- Front end of a robot's hull; it houses two motors and carries a tilting camera.
- Datum: centre plane x = 0, floor z = 0; the front shaft (10 mm) crosses at y = -145, z = 108. Forward is negative.
- Side plates at x = ±137, with M3 screws at y = -212.5, z = 101 and 113.
- Deck underside z = 133.1, M3 screws at (±22.5, -171), (±44, -195), (±90, -195), (±132, -191).
- Belly z = 80 to 81.9, front edge y = -196, M3 screws at (±22.5, -171).
- Motors: 45 mm across, 96 long from each side plate, axis y = -181, z = 106. They slide 2 mm forward and enter sideways.
- Camera cheeks reach x = ±27.8; their lugs (y = -190 to -180.5, 29 high) take tapping screws at x = ±25, z = 97 and 119. A 7 mm plug passes at x = -25.5, z = 108.
- A 5 mm rod crosses at y = -229, z = 90.
- Splashes, knocks. 100 a year.

The piece joins a sculpted front to two deep bays and a notch. At 100 a year that is a print, and PETG is tough enough for knocks. Its flat top lies on the bed, which gives the deck a true face to seal on.

The camera notch is 56 mm wide, with 3 mm walls toward the motor bays. Each bay is open at the side, so the motor slides in with its side plate. The bay ends at y = -206.5: the motor's front lies at -203.5, and 1 mm is left when it slides 2 mm forward.

The front face stands at y = -220, clear of the rod. The 13.5 mm of material ahead of each bay takes the side screws' threaded inserts. Behind the notch a solid block, 14.5 mm deep, takes screws from deck and belly, and a 7.5 mm tunnel lets the camera's plug through.

The underside is stepped, so the belly's front edge laps into a rebate and splashes meet no straight gap there. Round the notch they do: the belly lies flat under the 3 mm walls, and the tunnel runs straight into the hull. So the seams, and the tunnel round its leads, get a bead of neutral silicone as the hull is closed.

The model, in FreeCAD:

```python
"""Nose."""

import FreeCAD as App
import Part
from FreeCAD import Vector

THIN = 1.9
INSERT_D = 4
HULL_X = 137  # inner face of a side plate
BELLY_Z = 80
DECK_Z = 135
HULL_PLAY = 0.2
FLOOR_Z, ROOF_Z = BELLY_Z + THIN, DECK_Z - THIN
RAIL = 10
RAIL_X = HULL_X - RAIL / 2
BELLY_FRONT = -196
NOSE_BACK, NOSE_FRONT, NOSE_STEP = -162, -220, (42, 58)
NOSE_MIDDLE = [(-209, ROOF_Z), (NOSE_FRONT, 121.5), (NOSE_FRONT, 93.5), (-206, BELLY_Z)]
NOSE_SIDE = [(-202, ROOF_Z), (NOSE_FRONT, 115.5), (NOSE_FRONT, 99), (-201, BELLY_Z)]
NOTCH, NOTCH_WALL = [(28, -225), (28, -186.5), (17.5, -176.5)], 3
BAY_LIP = BELLY_FRONT + 5  # the belly laps the nose from here on
MOTOR_BAY = [(NOSE_BACK + 1, 129.5), (-190, 129.5), (-200, 123.5), (-206.5, 113), (-206.5, 99), (-200, 88.5), (BAY_LIP, 83.2), (BAY_LIP, FLOOR_Z - 1), (NOSE_BACK + 1, FLOOR_Z - 1)]
NOSE_TOP_SCREWS = [(s * x, y) for s in (-1, 1) for x, y in ((22.5, -171), (44, -195), (90, -195), (RAIL_X, -191))]
NOSE_FOOT_SCREWS, NOSE_END_SCREWS = [(-22.5, -171), (22.5, -171)], [(-212.5, 101), (-212.5, 113)]
TILT_AXIS = (-198, 108)
PLUG_WAY = 7.5
LEAD_X = -25.5
LUG_YS, LUG_HEIGHT, LUG_SCREW_X, LUG_SCREW_ZS = (-190, -180.5), 29, 25, (-11, 11)


def both_sides(half):
    """An outline's right half, completed by its mirror image."""
    return half + [(-x, y) for x, y in reversed(half) if x]


def outline(points):
    return Part.makePolygon(points + points[:1])


def lug_screws():
    return [(side * LUG_SCREW_X, TILT_AXIS[1] + z) for side in (-1, 1) for z in LUG_SCREW_ZS]


back = [(BELLY_FRONT - HULL_PLAY, BELLY_Z), (BELLY_FRONT - HULL_PLAY, FLOOR_Z), (NOSE_BACK, FLOOR_Z), (NOSE_BACK, ROOF_Z)]  # the belly's edge lies in a rebate
stations = [(HULL_X, NOSE_SIDE), (NOSE_STEP[1], NOSE_SIDE), (NOSE_STEP[0], NOSE_MIDDLE)]
bay = NOTCH[0][0] + NOTCH_WALL

sections = [outline([Vector(x, y, z) for y, z in front + back]) for x, front in [(-x, f) for x, f in stations] + stations[::-1]]
nose = Part.makeLoft(sections, True, True).removeSplitter()

notch = Part.Face(outline([Vector(x, y, 0) for x, y in both_sides(NOTCH)]))
nose = nose.cut(notch.extrude(Vector(0, 0, DECK_Z)))

holes = []
for side in (-1, 1):
    motor_bay = Part.Face(outline([Vector(side * bay, y, z) for y, z in MOTOR_BAY]))
    nose = nose.cut(motor_bay.extrude(Vector(side * HULL_X, 0, 0)))
    holes += [Part.makeCylinder(INSERT_D / 2, 7, Vector(side * HULL_X, y, z), Vector(-side, 0, 0)) for y, z in NOSE_END_SCREWS]

# seats of the cheeks' lugs
seat_height = LUG_HEIGHT + 0.4
nose = nose.cut(Part.makeBox(2 * NOTCH[0][0], LUG_YS[1] - LUG_YS[0], seat_height, Vector(-NOTCH[0][0], LUG_YS[0], TILT_AXIS[1] - seat_height / 2)))

holes += [Part.makeCylinder(1.8 / 2, 8, Vector(x, LUG_YS[1], z), Vector(0, 1, 0)) for x, z in lug_screws()]
holes.append(Part.makeCylinder(PLUG_WAY / 2, NOSE_BACK - LUG_YS[1], Vector(LEAD_X, LUG_YS[1], TILT_AXIS[1]), Vector(0, 1, 0)))  # the head's leads are drawn through here as it slides in
holes += [Part.makeCylinder(INSERT_D / 2, 6, Vector(x, y, ROOF_Z), Vector(0, 0, -1)) for x, y in NOSE_TOP_SCREWS]
holes += [Part.makeCylinder(INSERT_D / 2, 6, Vector(x, y, FLOOR_Z)) for x, y in NOSE_FOOT_SCREWS]
for hole in holes:
    nose = nose.cut(hole)

result = nose.removeSplitter()
Part.show(result)
```
